Four identical panels make the round wall of a hopper for 90 table tennis balls, 245 g in all, so 80,000 are needed a year; buyers must be able to swap a cracked one without tools, and see how full the hopper is. Heights are from the rim of the funnel below, 110.7 to 112.7 mm in radius, which has a loop outside it at the middle of each panel: cheeks 14.3 mm apart and 19.5 mm over all, joined by a bar from radius 115.2 to 117, from height 0 down to −8.5, with a notch 2.4 mm wide and 3.2 mm deep in its top. The wall must reach at least 110 mm above the rim and may not pass 165 mm, and the panels have to hold each other at their edges.

Each panel is a quarter of a cylinder in 2 mm ABS, 115 mm in outside radius and 123.5 mm above the rim. It is drawn from the mould square to its middle, so that 52 holes of 6 mm, which show the balls, and all its catches need no slides.

A ledge stands on the funnel's rim. Below it a tab, 13 mm wide and thinned to 1.3 mm, snaps into the loop: its barb reaches 0.8 mm under the bar, and a thumb frees it. A 2 mm rib in the bar's notch centres the panel.

One edge has a lap that lies behind the next panel and carries two hooks for slots in that panel's edge. The hooks lean 45°, so a pull draws the seam shut. A second ledge, 4.5 mm deep near the top, stiffens the free rim against knocks.

The model, in FreeCAD:

```python
"""Hopper panel, upright. The origin is on the hopper's axis, 296.5 mm below the funnel's rim (RIM_Z); the panel's outside faces -Y."""

import math

import FreeCAD as App
import Part
from FreeCAD import Vector

WALL = 2
PLAY = 0.2
RIM_Z = 296.5
LOOP_W = 19.5
LOOP_H = 8.5
LOOP_OUT = 118.2
HEIGHT, HOPPER_R, PANEL_Z, PANEL_CORNER = 420, 115, 285, 3.5
PANEL_LEFT, PANEL_RIGHT, PANEL_ANGLE, PANEL_EDGE = 80, 80.6, 44.8, 0.4
HOLE_D, HOLE_PITCH, HOLE_COUNT, HOLE_Z = 6, (11.2, 13.2), (13, 4), 312.5
CATCH_X, CATCH, CATCH_ZS = 76.2, (1.6, 9), (327.5, 386.5)  # the slots that the next panel hooks into
LAP_X, LAP_ANGLE, LAP_ZS = 73.5, 50, (299, 409)  # behind the next panel
GATE_PAD = (2, 1.3, 8)  # on the lap's edge
HOOK_X, HOOK = 84.8, (1.4, 8.4)  # it leans 45 degrees in its slot, so that a pull draws the seam shut
TAB_T, BARB, TAB_ROOT_Z = 1.3, 0.8, 306  # the tab and its root are thinned from behind, so that it has room to spring back
LEDGE_Z, LEDGE_W, LEDGE_X = 410, 4.5, 70
LUG_X, LUG = 44, (5, 5)
TAB_W, TAB_Z, TAB_RIB, TAB_RIB_ZS = 13, 276.5, 2, (293.5, 302)


def turned(*points, start, arc):
    """An outline of (radius, height) corners, revolved about Z."""
    outline = Part.makePolygon([Vector(r, 0, z) for r, z in (*points, points[0])])
    face = Part.Face(outline).rotated(Vector(0, 0, 0), Vector(0, 0, 1), start)
    return face.revolve(Vector(0, 0, 0), Vector(0, 0, 1), arc)


def block(x, z, width, height, corner=0):
    """A rectangle seen from the front, centred on x and standing on z, that reaches from the axis through the panel."""
    box = Part.makeBox(width, HOPPER_R + 1, height, Vector(x - width / 2, -HOPPER_R - 1, z))
    if corner:
        box = box.makeFillet(corner, [e for e in box.Edges if e.BoundBox.YLength > 1])
    return box


def profile(width, *points):
    """An outline of (y, z) corners, extruded to a width centred on x = 0."""
    outline = Part.makePolygon([Vector(-width / 2, y, z) for y, z in (*points, points[0])])
    return Part.Face(outline).extrude(Vector(width, 0, 0))


inner, loop_z, middle = HOPPER_R - WALL, RIM_Z - LOOP_H, (PANEL_Z + HEIGHT) / 2

# lies behind the next panel's edge and carries the hooks
lap = turned(
    (inner, LAP_ZS[0]),
    (inner, LAP_ZS[1]),
    (inner - WALL, LAP_ZS[1] - 0.3),
    (inner - WALL, LAP_ZS[0] + 0.3),
    start=-90 - LAP_ANGLE, arc=15,
)
lap = lap.common(Part.makeBox(HOPPER_R, HOPPER_R, HEIGHT, Vector(-LAP_X - HOPPER_R, -HOPPER_R, 0)))
lap_end = math.radians(-90 - LAP_ANGLE)
gate_pad = Part.makeBox(*GATE_PAD, Vector(inner * math.cos(lap_end), inner * math.sin(lap_end), middle - GATE_PAD[2] / 2))

hooks = []
for z in CATCH_ZS:
    low, high, tip = z - HOOK[1] / 2, z + HOOK[1] / 2, HOPPER_R - PLAY
    hook = turned(
        (inner - 1, low),
        (tip - 0.6, low),
        (tip, low + 0.6),
        (tip, high - 0.6),
        (tip - 0.6, high),
        (inner - 1, high),
        start=-90 - LAP_ANGLE, arc=5,
    )
    hooks.append(hook.common(block(-HOOK_X, 0, HOOK[0], HEIGHT)))

# the upper one stiffens the rim, the lower one stands on the funnel
upper_ledge = turned(
    (inner + 1, LEDGE_Z),
    (inner + 1, LEDGE_Z + WALL),
    (inner - LEDGE_W, LEDGE_Z + WALL - 0.3),
    (inner - LEDGE_W, LEDGE_Z + 0.3),
    start=-135, arc=90,
)
lower_ledge = turned(
    (inner + 1, RIM_Z),
    (inner + 1, RIM_Z + 1.6),
    (inner - WALL, RIM_Z + 1.4),
    (inner - WALL, RIM_Z),
    start=-135, arc=90,
)
ends = Part.Face(Part.makePolygon([
    Vector(-LEDGE_X, -HOPPER_R, PANEL_Z),
    Vector(LEDGE_X, -HOPPER_R, PANEL_Z),
    Vector(LEDGE_X - 4, -HOPPER_R / 2, PANEL_Z),
    Vector(4 - LEDGE_X, -HOPPER_R / 2, PANEL_Z),
    Vector(-LEDGE_X, -HOPPER_R, PANEL_Z),
])).extrude(Vector(0, 0, HEIGHT - PANEL_Z))
ledges = [upper_ledge.common(ends), lower_ledge.common(ends)]

lug_ring = turned(
    (inner + 1, LEDGE_Z + 1),
    (inner + 1, LEDGE_Z + WALL + LUG[1]),
    (inner - WALL, LEDGE_Z + WALL + LUG[1] - 0.3),
    (inner - WALL, LEDGE_Z + 1),
    start=-135, arc=90,
)
lugs = [lug_ring.common(block(x, 0, LUG[0], HEIGHT)) for x in (-LUG_X, LUG_X)]

front = block((PANEL_RIGHT - PANEL_LEFT) / 2, PANEL_Z, PANEL_LEFT + PANEL_RIGHT, HEIGHT - PANEL_Z, PANEL_CORNER)
front = front.cut(block(0, RIM_Z - 20, LOOP_W + 1, 20))
front = front.fuse(block(0, TAB_Z, TAB_W, 30, 1.5)).removeSplitter()
panel = turned(
    (inner, TAB_Z - 1),
    (HOPPER_R, TAB_Z - 1),
    (HOPPER_R, HEIGHT + 1),
    (inner, HEIGHT + 1),
    start=-90 - LAP_ANGLE, arc=LAP_ANGLE + PANEL_ANGLE,
).common(front)
panel = panel.fuse([lap, gate_pad, *hooks, *ledges, *lugs]).removeSplitter()

holes = []
for column in range(HOLE_COUNT[0]):
    for row in range(HOLE_COUNT[1]):
        x = (column - (HOLE_COUNT[0] - 1) / 2) * HOLE_PITCH[0]
        z = HOLE_Z + row * HOLE_PITCH[1]
        holes.append(Part.makeCylinder(HOLE_D / 2, HOPPER_R + 1, Vector(x, 0, z), Vector(0, -1, 0)))
panel = panel.cut(holes)

# the outside's outline and the rims of its holes are rounded, the slots stay sharp
outside = max(panel.Faces, key=lambda face: face.Area)
panel = panel.makeFillet(PANEL_EDGE, outside.Edges)

for z in CATCH_ZS:
    slot = block(CATCH_X, z - CATCH[1] / 2, *CATCH)
    flank_w = HOOK[0] + 2 * PLAY  # the slots' leaning flanks
    flanks = Part.makeBox(10, flank_w, CATCH[1], Vector(CATCH_X - 5, -HOOK_X - flank_w / 2, z - CATCH[1] / 2))
    panel = panel.cut(slot.fuse(flanks).removeSplitter())

relief = turned(
    (inner - 5, TAB_Z - 1),
    (HOPPER_R - TAB_T, TAB_Z - 1),
    (HOPPER_R - TAB_T, TAB_ROOT_Z - 3),
    (inner, TAB_ROOT_Z),
    (inner - 5, TAB_ROOT_Z + 1),
    start=-100, arc=20,
)
panel = panel.cut(relief.common(block(0, 0, LOOP_W + 2, HEIGHT)))

# the rib that centres the tab in its loop
rib = profile(
    TAB_RIB,
    (0.8 - HOPPER_R, TAB_RIB_ZS[0]),
    (0.8 - HOPPER_R, TAB_RIB_ZS[1]),
    (-HOPPER_R - 0.3, TAB_RIB_ZS[1]),
    (-LOOP_OUT + 0.4, RIM_Z + 1),
    (-LOOP_OUT + 0.4, TAB_RIB_ZS[0]),
)
# the barb that catches under the loop
barb = profile(
    TAB_W / 2,
    (0.8 - HOPPER_R, loop_z - PLAY),
    (-HOPPER_R - PLAY - BARB, loop_z - PLAY),
    (-HOPPER_R - PLAY - BARB, loop_z - 1),
    (-HOPPER_R + 0.3, loop_z - 7),
    (0.8 - HOPPER_R, loop_z - 7),
)

result = panel.fuse([rib, barb])
Part.show(result)
```
